- Closes the open end of a planetary gear stage and keeps three planets and their needle cages in place.
- Datum: gear axis, and the end face of the ring gear on which the part lies.
- Ring gear: 49.98 mm outside, tooth roots at 37.25 mm; it sits in a 50 mm bore that continues past the part and is slid over both after clamping.
- Four M3 screws on a 44 mm circle at 45°, heads 5.5 mm across, each pulling about 2.8 kN through the part into the ring.
- Planets: centres 11.25 mm from the axis, 14.5 mm across, ending 0.1 mm below the datum. They orbit at 600 r/min and spin at 1,600 r/min on their pins. Their needle cages are 8 mm across.
- A sun gear, 10 mm over its teeth, enters along the axis after the part is fitted.
- Room above the datum, with the screw heads: 5 mm.
- Grease is put in after clamping. 3,000 a year.

Spur planets push hardly at all along their axis, so a thin disc is enough. What it needs is a hard, flat face for the planets and cages to rub on, and strength under the screw heads. Spring steel sheet of 1 mm gives both. The outline is cut by laser, which needs no tool, and tumbling takes off the burr.

- **Outside 49.6 mm:** 0.2 mm clear of the bore all round when the disc lies central, so the ring and not the disc is centred there. The play in the screw holes is also 0.2 mm each way, and a disc clamped off centre can catch the bore as it slides on. Before the screws are tightened, the disc is therefore set so that its edge nowhere stands out past the ring's; a straightedge along the ring's outside shows it. The screw heads reach 49.5 mm and still rest fully on it.
- **Centre hole 12 mm:** the sun passes with 1 mm to spare, and grease goes in the same way. The cages begin 7.25 mm from the axis, outside the hole's 6 mm radius, so they are fully covered.
- **Screw holes 3.4 mm:** plain clearance; the disc has no angle to keep.

CAD program (build123d, mm):

```python
"""Gear retaining plate."""

import math
from build123d import *

BOLT_ANGLES = (45, 135, 225, 315)
SHEET = 1
RING_SCREW_CIRCLE = 44
SHEET_DISC, GEAR_PLATE_HOLE, DISC_SCREW_HOLE = 49.6, 12, 3.4


def polar(r, angle):
    return r * math.cos(math.radians(angle)), r * math.sin(math.radians(angle))


def around(circle, angles):
    return [polar(circle / 2, a) for a in angles]


def level(z):
    return Plane.XY.offset(z)


def annulus(outside, inside, z=0):
    with BuildSketch(level(z)) as ring:
        Circle(outside / 2)
        Circle(inside / 2, mode=Mode.SUBTRACT)
    return ring.sketch


def from_rear(places, z):
    return [Pos(x, y, z) for x, y in places]


RING_SCREWS = around(RING_SCREW_CIRCLE, BOLT_ANGLES)

with BuildPart() as disc:
    extrude(annulus(SHEET_DISC, GEAR_PLATE_HOLE), SHEET)
    with Locations(*from_rear(RING_SCREWS, SHEET)):
        Hole(DISC_SCREW_HOLE / 2)

result = disc.part
```
